- Forms the seat for a removable hatch under a conveyor's head. Fitters reach the head sprockets through it.
- In mm, x from the tail edge, z above the floor, y from the centreline.
- It lies against the lower edges of the head's side walls at z 1016. These are mild steel, 3 thick, with outer faces at y ±117.5.
- It spans from the incline's back sheet at x 1636 to the lip flange near x 1883. That flange is 279.4 wide and leans 18.5° from upright.
- The hatch is 228 x 279.4 and starts at x 1636. It seals on a flat gasket, with M6 bolts at y ±128.6, 48 and 210 from that end. Further fixings hold its two ends at y ±42.9.
- The head shaft is at x 1824, z 1135, with sprockets of 164 diameter.
- Oil splashes inside, and no hole may lead out of the body.
- One per machine, 150 machines a year.

A gasket needs a flat seat all round, and the walls' 3 mm edges are too narrow for one. This frame supplies it: a plate of 246.8 x 279.4 x 3, laser cut from S235 so that it welds to the walls and the lip flange.

The opening is 176 x 219. It leaves the gasket a land of 26 at each end of the hatch and 30 along each side, and only a 5 mm ledge inside each wall. It reaches 14 past the shaft's axis, so hands and tools get at the sprockets from below.

The four bolt holes are 7 across. At y 128.6 their edges lie 7.6 outside the walls, so they can't leak. The end bars lie inside the walls' line and stay undrilled. The hatch's end fixings have to be studs welded on beneath.

The end toward the lip is cut square. Against the leaning flange it leaves a wedge of 3 x tan 18.5° = 1 mm, which the weld fills.

CAD program (FreeCAD, mm):

```python
"""Hatch frame. Its origin is on the centreline at x 1636, under the crown (the bed's highest point), and at the frame's underside, z 1013."""

import FreeCAD as App
import Part
from FreeCAD import Vector
from math import cos, radians, sin, tan

SIDES = NEAR, FAR = -1, 1
BED_W, BED_T = 279.4, 2.5
GASKET_T = 1.6
CROWN_Z = 1283
DROOP, UNDERCUT = 27, 18.5  # degrees: the fall past the crown, the lip's lean
UPPER_R, NOSE_R = 508, 101.6
NOSE_FLAT = 4  # between the two rolled radii
BOLT_HOLE = 7
BODY_W = 235
WALL = 3
CHIN_Z = 1016
HATCH_L, HATCH_BOLT_XS = 228, (48, 210)
HATCH_OPENING = (176, 219, 6)  # length, width and corner

FALL, LEAN = radians(DROOP), radians(UNDERCUT)
# Where the nose ends and the lip's straight face begins, x from the crown
NOSE_X = UPPER_R * sin(FALL) + NOSE_FLAT * cos(FALL) + NOSE_R * (cos(LEAN) - sin(FALL))
NOSE_Z = CROWN_Z - UPPER_R * (1 - cos(FALL)) - NOSE_FLAT * sin(FALL) - NOSE_R * (cos(FALL) + sin(LEAN))
RIM = -BED_T - GASKET_T  # rise of the flanges' top face
WALL_Y = BODY_W / 2
FLANGE_W = (BED_W - BODY_W) / 2
BOLT_Y = WALL_Y + FLANGE_W / 2
CHIN_L = NOSE_X - (NOSE_Z - CHIN_Z) * tan(LEAN) + (RIM - WALL) / cos(LEAN) - WALL * tan(LEAN)
HATCH_HOLES = [(x, side * BOLT_Y) for x in HATCH_BOLT_XS for side in SIDES]

sheet = Part.makeBox(CHIN_L, BED_W, WALL, Vector(0, -BED_W / 2, 0))

opening_l, opening_w, corner_r = HATCH_OPENING
opening = Part.makeBox(opening_l, opening_w, WALL + 2,
                       Vector((HATCH_L - opening_l) / 2, -opening_w / 2, -1))
corners = [e for e in opening.Edges if e.BoundBox.ZLength > WALL]
opening = opening.makeFillet(corner_r, corners)

holes = [Part.makeCylinder(BOLT_HOLE / 2, WALL + 2, Vector(x, y, -1)) for x, y in HATCH_HOLES]

result = sheet.cut([opening] + holes)
Part.show(result)
```
